- Job: turn the collet nut of a lathe tool holder by hand, with the cutter already in place.
- Datum: the nut's axis and front face.
- The face has six notches, 60° apart, each 7 mm wide and 2 mm deep. They run from the 28 mm bore out through the nut's 40 mm thread.
- The nut screws into a nose 59 mm across. Its face can lie up to 1.8 mm behind the nose's front, inside a thread of 38.4 mm minor diameter.
- Cutter shanks of up to 20 mm stand out along the axis, and the tool must go on from the side.
- It must bear 135 N m at the notches. A hard hand pull is taken as 400 N.
- Coolant and chips cover the nut and the operator's hands.
- It hangs on a hook between uses.
- Make 600 a year.

The cutter is in the way, so the crown is open: a 21 mm gap passes a 20 mm shank. The gap takes the place of one prong and leaves five for the six notches.

Each prong is 6.5 mm wide, with 0.25 mm a side in its notch, and stands 2 mm proud to use the full depth. At 135 N m the five share 135 / 0.0164 = 8.2 kN. If they share it evenly, each presses on about 4.8 × 2 mm, so 8200 / (5 × 9.6) = 171 MPa. The steel is 42CrMo4, hardened and blackened.

The crown is 37.5 mm across, to enter the nose's 38.4 mm thread. The handle is 4 mm thick, centred on the 8 mm crown. It therefore rides 2 mm above the nut's face and clears the nose when the nut lies 1.8 mm deep.

The outline is laser cut from plate, then handle and prongs are milled from both sides. With prongs on both faces, it fits either way up.

Shallow waves along the handle steady a wet hand. Square edges, as laser and mill leave them, can cut that hand at 400 N, so the handle's are chamfered 0.5 mm on both faces, from 20 mm off the nut's axis out and round the end. Further in they stay square: that part lies over the nose, which reaches 29.5 mm from the axis and keeps a pulling hand outside it. At the hanging hole, 178 mm out, 400 N gives 400 × 0.178 = 71 N m; reaching 135 N m takes a longer tool.

The part in build123d (millimetres):

```python
"""Nut wrench. The origin is on the nut's axis, halfway through the crown; the seated nut's front face is at z = -4."""

from build123d import *

NUT_BORE = 28
NOTCHES = 6
NOTCH_DEPTH = 2
CROWN_D, CROWN_BORE, CROWN_GAP, CROWN_T, PRONG_W = 37.5, 25, 21, 8, 6.5
PRONG_ANGLES = [k * 360 / NOTCHES for k in range(-2, 3)]
HANDLE_L, HANDLE_W, HANDLE_T, HANDLE_BLEND, HANG_HOLE = 178, 24, 4, 6, 6
HANDLE_FROM, EDGE = 20, 0.5  # from here out, the handle's edges are chamfered for the hand
WAVES, WAVE_L, WAVE_DEPTH = 4, 28, 1.2
PANEL_AT, PANEL_L, PANEL_W, PANEL_DEPTH = 58, 40, 13, 0.4
WRENCH_LIFT = CROWN_T / 2 + NOTCH_DEPTH


def nut_wrench_outline():
    half, start = HANDLE_W / 2, HANDLE_L - WAVES * WAVE_L
    flank = [Vector(r, PRONG_W / 2).rotate(Axis.Z, PRONG_ANGLES[-1]) for r in (NUT_BORE / 4, CROWN_D)]
    with BuildSketch() as outline:
        with BuildLine():
            side = Line((0, half), (start, half))
            for k in range(2 * WAVES):
                side = TangentArc(side @ 1, (start + (2 * k + 1) * WAVE_L / 4, half - WAVE_DEPTH / 2), tangent=side % 1)
            TangentArc(side @ 1, (HANDLE_L, half), tangent=side % 1)
            mirror(about=Plane.XZ)
            TangentArc((HANDLE_L, half), (HANDLE_L, -half), tangent=(1, 0))
            Line((0, half), (0, -half))
        make_face()
        Circle(CROWN_D / 2)
        fillet(outline.vertices().sort_by_distance((CROWN_D / 2, 0))[:2], HANDLE_BLEND)
        Circle(CROWN_BORE / 2, mode=Mode.SUBTRACT)
        Rectangle(CROWN_D, CROWN_GAP, align=(Align.MAX, Align.CENTER), mode=Mode.SUBTRACT)  # passes a 20 mm cutter
        Polygon(*flank, *[(p.X, -p.Y) for p in flank[::-1]], align=None, mode=Mode.SUBTRACT)
    return outline.sketch


with BuildPart() as handle:
    extrude(nut_wrench_outline(), HANDLE_T / 2, both=True)
    with Locations((HANDLE_FROM, 0)):
        Box(HANDLE_L, CROWN_D, CROWN_T, align=(Align.MIN, Align.CENTER, Align.CENTER), mode=Mode.INTERSECT)
    for side in (0, -1):  # all edges of both faces, but for the one that joins the crown's piece
        chamfer(handle.edges().group_by(Axis.Z)[side].sort_by(Axis.X)[1:], EDGE)

with BuildPart() as wrench:
    Box(2 * HANDLE_FROM, CROWN_D, HANDLE_T)
    Cylinder(CROWN_D / 2, CROWN_T)
    with BuildSketch():
        with Locations(*[Rot(Z=a) for a in PRONG_ANGLES]):
            Rectangle(CROWN_D, PRONG_W, align=(Align.MIN, Align.CENTER))
        Circle(CROWN_D / 2, mode=Mode.INTERSECT)
    extrude(amount=WRENCH_LIFT, both=True)
    extrude(nut_wrench_outline(), WRENCH_LIFT, both=True, mode=Mode.INTERSECT)
    add(handle.part)
    with Locations((HANDLE_L, 0)):
        Hole(HANG_HOLE / 2)
    with BuildSketch(Plane.XY.offset(HANDLE_T / 2)), Locations((PANEL_AT, 0)):
        SlotOverall(PANEL_L, PANEL_W)
    extrude(amount=-PANEL_DEPTH, mode=Mode.SUBTRACT)

result = wrench.part
```
